In a servo's gear train, this gear turns on a pin that stands above the motor. Heights count from the fixed face that carries it.

- Pin 1.5 mm; carrying boss 3.2 mm across. From -3.1 down, the boss widens to a hood 6.2 mm across, set 0.45 mm off the pin's axis toward the input pinion and cut off flat on that side, 1.66 mm from the pin's axis.
- A fixed collar above, at 7.95.
- Input: 11-tooth pinion, module 0.3, on 9 mm centres, heights -4.7 to -1.9; 49:11, backlash 0.04. Its own wheel lies below -4.7, and another gear 6.8 mm across sits on the same axis above -1.8.
- Output: 31-tooth wheel, module 0.45, 14.6 mm across, on 9 mm centres, heights 4.6 to 7.8; 31:9, backlash 0.045.
- Pressure angle 25 degrees; pinions shifted +0.25, wheels -0.25.
- Stall: 72 mN·m, 34 N on the output teeth. This gear floats 0.225 mm between boss and collar; the two on the neighbouring pin share 0.3 mm.
- 100,000 a year.

The input mesh lies beside the hood and the output mesh above it, so the gear becomes a bell over the hood. Its brim is the 49-tooth wheel, 2 mm thick, with 0.45 mm of room above and below. Its crown carries the nine-tooth pinion.

The bell is 9.2 mm across at the crown with a wall of about 1 mm, and stays clear of the hood all round. The crown stops 0.45 mm below the driven wheel.

With 34 N on nine small teeth, I choose PA6-GF30. The roots see an estimated 80 MPa, against about 110 that it bears when damp; this needs testing. The pinion's roots are sunk 0.03 mm, clear of the mating tips' corners.

Teeth and cored bore share one mould half, and the bore is reamed to 1.53 mm. It bears over 7.7 mm of pin, which steadies the overhanging brim. Gate scars lie in wells under the brim.

The part in CadQuery (millimetres):

```python
"""Second gear. A bell that covers the hood: the wheel is its brim, the pinion its crown.

Z = 0 is the brim's underside, which lies at -4.25 in the brief's heights; +Z points up the pin.
The constants that end in _Z count from the case's seam, 1.1 mm below the face that carries the gear.
"""

import math
import cadquery as cq

COVER_H = 12.5
DRAFT = 0.6
RING_H = 0.7
COVER_WALL = 1
WALL = 1.3
LEAD_IN = 0.3
ROOT_R = 0.3
STAGE_2 = (0.3, 11, 49, 2, 0.04)
STAGE_3 = (0.45, 9, 31, 3.2, 0.045)
STAGE_4 = (0.55, 10, 30, 5.8, 0.04)
PRESSURE_ANGLE, SHIFT, PINION_ADDENDUM, WHEEL_FOOT = 25, 0.25, 0.9, 0.55  # all but the angle in modules
TIP_ROOM = 0.07  # between a pinion's tips and its wheel's roots
ROOT_SINK = 0.03  # the nine-tooth pinion's roots lie deeper, clear of the corners of the third wheel's tips
GAP, END_PLAY = 0.3, 0.15  # room between pieces that pass each other, and along the axes
WHEEL_GAP = GAP + END_PLAY  # between two gears, which both float
GEAR_BORE = 1.53
PIN_BOSS_D = 3.2
SHORT_PIN_L = 13
SHORT_SEAT = 2.8
PIN_COVER = 1.2
WELL_D, WELL_DEPTH, GATES = 2, 0.4, 3  # wells that sink the gate scars below the running faces
SECOND_GATE_R = 5.3
BELL_D, BELL_WALL, BELL_DRAFT = 9.2, 1, 2
BEARING_W = 3
UPPER_BEARING_Z = COVER_H + RING_H - COVER_WALL - BEARING_W
WHEEL_3_Z = UPPER_BEARING_Z - GAP - STAGE_3[3]
OUTPUT_WHEEL_Z = WHEEL_3_Z - WHEEL_GAP - STAGE_4[3]
GEAR_3_Z = OUTPUT_WHEEL_Z - END_PLAY
GEAR_3_TOP = WHEEL_3_Z + STAGE_3[3]
GEAR_2_Z = GEAR_3_Z - WHEEL_GAP - STAGE_2[3]
PIN_TOP = COVER_H - PIN_COVER
SHORT_PIN_Z = PIN_TOP - SHORT_PIN_L
SHORT_BOSS_Z = SHORT_PIN_Z + SHORT_SEAT
SLOPE = math.tan(math.radians(DRAFT))


def ring_groove(outer, inner, depth, angle=DRAFT):
    """The recess that cores out a gear between hub and rim: drafted, and rounded where its walls meet its floor."""
    lean = depth * math.tan(math.radians(angle))
    return (
        cq.Workplane("XZ")
        .polyline([(inner / 2, 0), (outer / 2, 0), (outer / 2 - lean, depth), (inner / 2 + lean, depth)])
        .close()
        .revolve(360, (0, 0, 0), (0, 1, 0))
        .faces(">Z")
        .edges()
        .fillet(ROOT_R)
    )


def gear_outline(z, stage, wheel, sink=0):
    """Involute teeth of a stage's wheel or pinion, with one full round in each root. A pinion has a tooth on +X, a wheel a gap on -X."""
    module, teeth, shift = stage[0], stage[2 if wheel else 1], -SHIFT if wheel else SHIFT
    angle, step = math.radians(PRESSURE_ANGLE), 2 * math.pi / teeth
    pitch = module * teeth / 2
    base = pitch * math.cos(angle)
    foot = pitch - module * (WHEEL_FOOT - shift) - TIP_ROOM if wheel else base
    tip = pitch + module * ((1 if wheel else PINION_ADDENDUM) + shift)
    thickness = module * (math.pi / 2 + 2 * shift * math.tan(angle)) - stage[4] / 2

    def flank(part, side, middle):
        """The point that lies so far from foot to tip, and the flank's way there."""
        radius = foot + (tip - foot) * part ** 1.5
        roll = math.acos(base / radius)
        half = thickness / (2 * pitch) + math.tan(angle) - angle - math.tan(roll) + roll
        place, way = middle + side * half, middle + side * (half - roll)
        return cq.Vector(math.cos(place), math.sin(place)) * radius, cq.Vector(math.cos(way), math.sin(way))

    def root(side, middle):
        point, way = flank(0, side, middle)
        return point - way * sink

    first = math.pi + step / 2 if wheel else 0
    start = root(-1, first)
    outline = cq.Workplane("XY", origin=(0, 0, z)).moveTo(start.x, start.y)
    for k in range(teeth):
        middle = first + k * step
        rise = [flank(i / 8, -1, middle) for i in range(9)]
        fall = [flank(i / 8, 1, middle) for i in range(8, -1, -1)]
        if sink:
            outline = outline.lineTo(rise[0][0].x, rise[0][0].y)
        outline = (
            outline.spline([point for point, _ in rise], tangents=[rise[0][1], rise[-1][1]])
            .threePointArc((tip * math.cos(middle), tip * math.sin(middle)), fall[0][0])
            .spline([point for point, _ in fall], tangents=[fall[0][1] * -1, fall[-1][1] * -1])
        )
        if sink:
            end = root(1, middle)
            outline = outline.lineTo(end.x, end.y)
        outline = outline.tangentArcPoint(root(-1, middle + step), relative=False)
    return outline.close()


def gate_wells(radius):
    """A ring of shallow wells in a gear's underside, one round each pin gate."""
    well = cq.Solid.makeCone(WELL_D / 2, (WELL_D - WELL_DEPTH) / 2, WELL_DEPTH)
    return cq.Workplane("XY").polarArray(radius, 0, 360, GATES).eachpoint(lambda place: well.moved(place))


def mouth(z, diameter, size=LEAD_IN):
    """The lead-in of a hole that opens downward at level z."""
    cone = cq.Solid.makeCone(diameter / 2 + size, diameter / 2 - size / 2, 1.5 * size, cq.Vector(0, 0, z))
    return cq.Workplane(obj=cone)


crown, hub = WHEEL_3_Z - WHEEL_GAP - GEAR_2_Z, SHORT_BOSS_Z + END_PLAY / 2 - GEAR_2_Z

bell = (
    cq.Workplane(obj=cq.Solid.makeCone(BELL_D / 2 + crown * SLOPE, BELL_D / 2, crown))
    .faces(">Z")
    .edges()
    .fillet(BELL_WALL)
)
pinion = gear_outline(crown, STAGE_3, False, ROOT_SINK).extrude(GEAR_3_TOP - GEAR_2_Z - crown)

gear = (
    gear_outline(0, STAGE_2, True)
    .extrude(STAGE_2[3])
    .union(bell)
    .union(pinion)
    .cut(ring_groove(BELL_D - 2 * BELL_WALL + 2 * crown * SLOPE, PIN_BOSS_D, crown - WALL, BELL_DRAFT))
    .cut(cq.Workplane("XY").circle(PIN_BOSS_D / 2 + GAP).extrude(hub))
    .cut(gate_wells(SECOND_GATE_R))
    .faces(">Z")
    .workplane(origin=(0, 0, 0))
    .hole(GEAR_BORE)
    .cut(mouth(hub, GEAR_BORE, LEAD_IN / 2))
)

result = gear
```
